Two half wings of a small aircraft meet at the centreline, with 6 mm between the ends of their front spars. Design the plate that carries the bending from one spar to the other: 2.5 kN m at the flight limit, and half as much again before anything breaks. Each spar is a tube 76.2 mm high. Measured from the centreline at the spar's mid-height, three 12 mm fitted bolts a side pass through it at 35, 105 and 175 mm. The bolts' ground shoulders are 70 mm long, and the bulkhead, shim and spar take up 54.6 mm of that; a washer and nut follow the plate. It must enter through a 100 x 170 mm window below and fit a gap of 122 mm behind the spar. One per aircraft, ten a year.

The bolts set the thickness. After 54.6 mm of other layers, 15.4 mm of shoulder is left, so a 15.88 mm plate lets the nut clamp 0.48 mm before the shoulder ends. A 12.7 mm plate would leave the shoulder standing out and the joint loose.

Made as high as the spar, the plate has a section modulus of 15.88 x 76.2² / 6 = 15,400 mm³. That gives 163 MPa at the limit and 244 MPa at one and a half times. 6061-T6 would be close to yield there, so I choose 7075-T6.

The outer bolts of each three work as a couple, 2.5 kN m / 0.14 m = 18 kN each, which is about 97 MPa of bearing. The plate is 394 mm long, leaving 22 mm beyond the last hole. Passed up on end, it goes easily through the window.

The outline is milled: a laser would leave a melted edge with fine cracks in 7075, just where the bending stress is highest. The holes are then drilled and reamed to fit the shoulders.

The part in FreeCAD (millimetres):

```python
"""Canard front splice plate.

x runs along the span from the centreline, y up from the canard's flat underside: the spar's mid-height and the bolts lie at y = 46.1.
"""

import FreeCAD as App
import Part
from FreeCAD import Vector

SIDES = (1, -1)  # port, starboard
SPARS = {"front": (310, 50.8, 76.2), "rear": (480, 44.45, 44.45)}  # from the leading edge, width, height
SPAR_Z = 8
ROOT_BOLTS = (35, 105, 175)
ROOT_BOLT_D = 12
SPLICES = {"front": (15.88, 70), "rear": (12.7, 60)}  # thickness of the plate, length of its bolts' shoulder


def plate(corner, length, width, thickness, holes=(), radius=0):
    """A flat piece on z = 0; holes are (u, v, diameter)."""
    flat = Part.makeBox(length, width, thickness, Vector(*corner, 0))
    if radius:
        upright = [e for e in flat.Edges if e.BoundBox.ZLength > thickness / 2]
        flat = flat.makeFillet(radius, upright)
    return pierce(flat, holes, thickness)


def pierce(flat, holes, thickness):
    drills = [Part.makeCylinder(diameter / 2, thickness + 2, Vector(u, v, -1)) for u, v, diameter in holes]
    return flat.cut(drills) if drills else flat


spar = "front"

height = SPARS[spar][2]
tip = ROOT_BOLTS[-1] + 22
holes = [(side * x, SPAR_Z + height / 2, ROOT_BOLT_D) for side in SIDES for x in ROOT_BOLTS]

result = plate((-tip, SPAR_Z), 2 * tip, height, SPLICES[spar][0], holes, 8)
Part.show(result)
```
